The lift carriage of a palletizing robot runs on two upright rails. Each rail needs a post that ties it to the turning frame.

Datum: the rail's centreline and seat face, with heights from the frame's floor plate.

- The rail is 34 mm wide and runs from 91 to 901 mm. It has ten M8 screws at 80 mm pitch, the lowest at 136 mm, which reach 18 mm past the seat.
- A 12 mm side wall meets the seat face from the front. Its inner face is 53 mm outboard of the centreline.
- A moving bracket passes 43 mm inboard of the centreline.
- The frame's top is at 901 mm, where a cross bar lies against the back.
- Two carriage blocks, each 112 mm long and 126 mm apart, pull and push on the rail by up to 12.5 kN each.
- The left and right rails are mirrored. 120 posts a year.

A block pulling with 12.5 kN at 53 mm from the wall bends the post with 660 N m. Spread over some 200 mm of height, a 20 mm section sees about 50 MPa. The same 20 mm gives the M8 screws full thread for their 18 mm.

So the post is a plain S235 bar, 105 by 20 mm when finished, and 901 mm long to run from floor plate to frame top. It is cut from 25 mm plate, which leaves stock for milling both broad faces and for the last cut after welding. Its outer edge is flush with the wall's outside, 65 mm from the rail, and its inner edge stands at 40 mm, 3 mm clear of the moving bracket. S235 welds readily to wall, floor and cross bar.

The ten threads go right through and both broad faces are milled. Turned over, the same bar therefore serves the other side, and one part covers both hands. The face under the rail is finished after welding, because the long weld to the wall would pull it out of true.

The model, in build123d:

```python
"""Rail post. x runs up from the middle of the rail, 496 mm above the floor plate; y points outboard from the rail's centreline, and z = 0 is the seat face.
Both faces are milled, so that it serves either side."""

from build123d import *

BASE_T = 25
COLUMN_H = 785
TOP_T = 25
SEAT_DEPTH = 2  # recess that centres the slewing ring
TOP_Z = BASE_T + COLUMN_H
SEAT_Z = TOP_Z + TOP_T - SEAT_DEPTH
SLEW_H = 60
SLEW_STEP = 10
SHIELD_T = 17
SHIELD_Z = SEAT_Z + SLEW_H + SLEW_STEP
TURNTABLE_T = 24
FLOOR_Z = SHIELD_Z + SHIELD_T + TURNTABLE_T
FLOOR_T = 20
DECK_Z = FLOOR_Z + FLOOR_T
WALL_IN, WALL_T = 208, 12
WALL_OUT = WALL_IN + WALL_T
FRAME_TOP = 1865
POST_IN, POST_T = 115, 20
RAIL_PITCH = 80
LIFT_RAIL, LIFT_RAIL_Y = 810, 155
LIFT_RAIL_Z = FRAME_TOP - LIFT_RAIL / 2
ADD, CUT = Mode.ADD, Mode.SUBTRACT
LOW = (Align.CENTER, Align.CENTER, Align.MIN)


def disc(d, z0, z1, at=((0, 0),), mode=ADD):
    with Locations(*[(x, y, min(z0, z1)) for x, y in at]):
        Cylinder(d / 2, abs(z1 - z0), align=LOW, mode=mode)


def holes(d, z0, z1, at=((0, 0),)):
    disc(d, z0, z1, at, CUT)


def block(x, y, z, mode=ADD):
    with Locations((sum(x) / 2, sum(y) / 2, sum(z) / 2)):
        Box(abs(x[1] - x[0]), abs(y[1] - y[0]), abs(z[1] - z[0]), mode=mode)


def rail_holes(length):
    count = length // RAIL_PITCH
    return [((k - (count - 1) / 2) * RAIL_PITCH, 0) for k in range(count)]


x = (DECK_Z - LIFT_RAIL_Z, FRAME_TOP - LIFT_RAIL_Z)
with BuildPart() as part:
    block(x, (POST_IN - LIFT_RAIL_Y, WALL_OUT - LIFT_RAIL_Y), (-POST_T, 0))
    holes(8, -POST_T, 0, rail_holes(LIFT_RAIL))

result = part.part
```
